This is the insulating box that holds an arc chute's steel plates in a breaker cell. X is from the cell's middle, Y back from its front wall, Z down from the lid's underside.

- Cell: 92 wide, 110 deep, with 2.5 bevels in the corners.
- Thirteen plates, 78.8 wide, 75 high and 1.9 thick, every 7 from Y 12 to Y 96, lower edges at Z 98. They drop in from above. The front one, the runner, also has a tail 40 wide, bent back below it to Y 27 and Z 113.
- On them sits a gas cooler, 73.7 x 99.7 x 23 high, flush with Z 0.
- A steel strip 40 wide stands at the rear wall, Y 107.8 to 109.7, up to Z 32. Its foot, as wide, runs forward to Y 92 at Z 101.3 to 103.3.
- The lid carries the box by 3.5 thread-forming screws at X ±41.2, Y 5.5 and 104.5.

Gas and arc pass up through the middle. 8,000 a year.

An arc burns between the plates, so the box must insulate, resist tracking and keep its shape when hot. BMC does this, and 8,000 a year repays a press tool.

The box is 91 × 109 at the top and 104 high, around an open well of 74 × 100. Thirteen pairs of grooves hold the plates' edges. The core draws upward, so the grooves taper from 4.1 wide at the top to 2.0 at the foot, where the plate is held closely. They stop at Z 98, on ledges about 3.5 wide that carry the plates. Some 5 mm of wall remains behind them.

A notch 44 wide in the rear wall, up to Z 30, clears the steel strip. Four 2.8 pilot holes, 10 deep, take the lid's screws in the solid corners.

The model, in FreeCAD:

```python
"""Chute body. Here y = 12 is the cell's front wall, and z rises, with the lid's underside at 360: y = Y + 12, z = 360 - Z."""

import math
import FreeCAD as App
import Part
from FreeCAD import Vector


def about(x, z, wide, high):
    return x - wide / 2, x + wide / 2, z - high / 2, z + high / 2


def slope(angle):
    return math.tan(math.radians(angle))


THIN = 1.9
SHEET = 3.04
DRAFT = 1
DEEP_DRAFT = 0.6
PILOTS = {2.9: 2.3, 3.5: 2.8, 4.2: 3.3}  # for thread-forming screws
SIDES = (-1, 1)
BASE_Z = 10
BASE_TOP = BASE_Z + SHEET
CASE_Z = (BASE_TOP, 360)
CHUTE, CHUTE_ROOM, CHUTE_Z = (-45.5, 45.5, 12.5, 121.5), (-37, 37, 17, 117), (256, CASE_Z[1])
SPLITTER_HALF, SPLITTER_Z = 39.4, (262, 337)
GROOVES_Y = [24 + 7 * k for k in range(13)]  # the front runner, then twelve splitters
CHUTE_LID_SCREWS = [(s * 41.2, y) for s in SIDES for y in (17.5, 116.5)]
RUNNER_W = 40
RUNNER_TOP = 328
RUNNER_NOTCH = about(0, CHUTE[3], RUNNER_W + 4, 14)


def rect(span, z, r=0):
    left, right, bottom, top = span
    if not r:
        corners = [(left, bottom), (right, bottom), (right, top), (left, top), (left, bottom)]
        return Part.makePolygon([Vector(x, y, z) for x, y in corners])
    m = r * (1 - math.sqrt(0.5))  # from a side to the middle of the corner's arc

    def line(x1, y1, x2, y2):
        return Part.LineSegment(Vector(x1, y1, z), Vector(x2, y2, z)).toShape()

    def arc(x1, y1, x2, y2, x3, y3):
        return Part.Arc(Vector(x1, y1, z), Vector(x2, y2, z), Vector(x3, y3, z)).toShape()

    return Part.Wire([
        line(left + r, bottom, right - r, bottom),
        arc(right - r, bottom, right - m, bottom + m, right, bottom + r),
        line(right, bottom + r, right, top - r),
        arc(right, top - r, right - m, top - m, right - r, top),
        line(right - r, top, left + r, top),
        arc(left + r, top, left + m, top - m, left, top - r),
        line(left, top - r, left, bottom + r),
        arc(left, bottom + r, left + m, bottom + m, left + r, bottom),
    ])


def drafted(span, z, amount, angle=DRAFT, r=0):
    """An extrusion that narrows as it goes."""
    inset = abs(amount) * slope(angle)
    left, right, bottom, top = span
    end = (left + inset, right - inset, bottom + inset, top - inset)
    return Part.makeLoft([rect(span, z, r), rect(end, z + amount, r - inset if r else 0)], True, True)


top, deep = CHUTE_Z[1], CHUTE_Z[1] - SPLITTER_Z[0]
opening = 2 * deep * slope(DEEP_DRAFT) + 0.1

body = drafted(CHUTE, top, CHUTE_Z[0] - CHUTE_Z[1], DEEP_DRAFT, r=3)
body = body.cut(drafted(CHUTE_ROOM, top, CHUTE_Z[0] - CHUTE_Z[1], DEEP_DRAFT))
body = body.cut([
    drafted(about(0, y, 2 * SPLITTER_HALF + opening, THIN + opening), top, -deep, DEEP_DRAFT)
    for y in GROOVES_Y
])
body = body.cut(drafted(RUNNER_NOTCH, CHUTE_Z[0], RUNNER_TOP + 2 - CHUTE_Z[0]))
body = body.cut([
    Part.makeCylinder(PILOTS[3.5] / 2, 10, Vector(x, y, top - 10))
    for x, y in CHUTE_LID_SCREWS
])

result = body
Part.show(result)
```
